A ball of Ø110 turns through 135° against this sealing ring, dry, in water, oils or mild chemicals from −10 to 130 °C at up to 16 bar. Measured along the port from the ball's centre, the ring sits in a steel carrier with an inner wall of Ø70 from 43.6 to 50, a floor at 50, and an outer wall of Ø79 whose rim is rolled inward after assembly, from Ø79 at 46 to Ø76.5 at 41. Springs press it on with 1,640 N, and line pressure raises that to about 2,800 N; the port's Ø65 bore must stay clear, and 1,500 are needed a year.

The ring must seal at low load, slide dry and resist chemicals, so it is PTFE, turned from tube.

Its face is cut to the ball's own radius of 55 and touches from about Ø70 to Ø76. That is 688 mm² in projection: 2.4 MPa from the springs and about 4 at full pressure. PTFE creeps, so as little as possible stands free. The steel backs it on both sides to about 1 mm from the ball.

The outside widens from Ø76.5 to Ø79 between 41 and 46, so the rolled rim locks it in like a dovetail. It is 0.08 tight on both walls. A 0.5 chamfer on the back edges helps it into the groove. How far it creeps at 130 °C is still to be tested.

CAD program (CadQuery, mm):

```python
"""Seat. The ball's centre is its origin."""

import math
import cadquery as cq

EDGE_BREAK = 0.5
BALL_D = 110
SEAT_BORE, SEAT_NOSE_D, SEAT_D, SEAT_BACK, SEAT_TIGHT = 70, 76.5, 79, 50, 0.08
SEAT_LAND = (SEAT_BORE, 76)  # 2.4 MPa on it, 4 at 16 bar
SEAT_FRONT = math.sqrt(BALL_D**2 - SEAT_LAND[1] ** 2) / 2
CARRIER_AT = 41
RIM_L = 5


def turned(*corners):
    """A round piece, from the corners of its half section as (diameter, height)."""
    return (
        cq.Workplane("XZ")
        .polyline([(d / 2, z) for d, z in corners])
        .close()
        .revolve(360, (0, 0, 0), (0, 1, 0))
    )


outer = [(SEAT_NOSE_D, SEAT_FRONT), (SEAT_NOSE_D, CARRIER_AT), (SEAT_D, CARRIER_AT + RIM_L), (SEAT_D, SEAT_BACK)]
inner = [(SEAT_BORE - SEAT_TIGHT, z) for z in (SEAT_BACK, SEAT_FRONT)]
seat = (
    turned(*[(d + SEAT_TIGHT, z) for d, z in outer], *inner)
    .faces(">Z")
    .edges()
    .chamfer(EDGE_BREAK)
    .cut(cq.Workplane("XY").sphere(BALL_D / 2))
)

result = seat
```
